Enamelled wire must not touch the iron in our 460 V motor, so every stator slot gets a liner. There are 18 slots a motor, which makes 108,000 liners a year.

Measured from the motor's axis, the slot has a round bottom of 4.6 mm radius centred at 38.2 mm. From there its sides close in by 10° each, down to a radius of 30.5 mm, where the coils are put in and a separate wedge shuts the slot. The core is 85 mm long, and the end turns start 2.5 mm beyond it. Sheet edges at the core's ends are sharp. The winding may reach 120 °C and is varnished afterwards, which fixes everything in place.

Polyester film suits this: it withstands 120 °C, folds without cracking and takes varnish. I use 0.25 mm. The 650 V peak is then 2.6 kV/mm, a small part of what the film holds, and the thickness is there mostly to survive the wire being pulled in.

The liner is a simple rectangle, blanked with a soft tool and bent into a U that follows the slot's round bottom and both sides. It stays open at 30.5 mm so that the coils can enter and the wedge can lap its edges.

It is 89 mm long, so 2 mm stand out at each end. Those cuffs keep the wire off the sharp edges where it turns, and still end 0.5 mm short of the end turns.

The part in OpenSCAD (millimetres):

```openscad
// Slot liner.

$fn = 96;

CORE_L = 85;
SLOTS = 18;
LINER_T = 0.25;
CUFF = 2;
SLOT_MOUTH = 30.5;
SLOT_CENTRE = 38.2;
SLOT_R = 4.6;
FLANK = 180 / SLOTS;

eps = 0.01;

function polar(r, angle) = [r * cos(angle), r * sin(angle)];

// A round-bottomed slot between parallel teeth.
module stator_slot(inset = 0, start = SLOT_MOUTH) {
    r = SLOT_R - inset;
    end = 90 + FLANK;
    tangent = [SLOT_CENTRE, 0] + polar(r, end);
    mouth = tangent.y - (tangent.x - start) * tan(FLANK);
    steps = ceil($fn * end / 180);
    polygon(concat(
        [for (i = [0:steps]) [SLOT_CENTRE, 0] + polar(r, end * (2 * i / steps - 1))],
        [[start, mouth], [start, -mouth]]
    ));
}

linear_extrude(CORE_L + 2 * CUFF, center = true)
    difference() {
        stator_slot();
        stator_slot(LINER_T, SLOT_MOUTH - eps);
    }
```
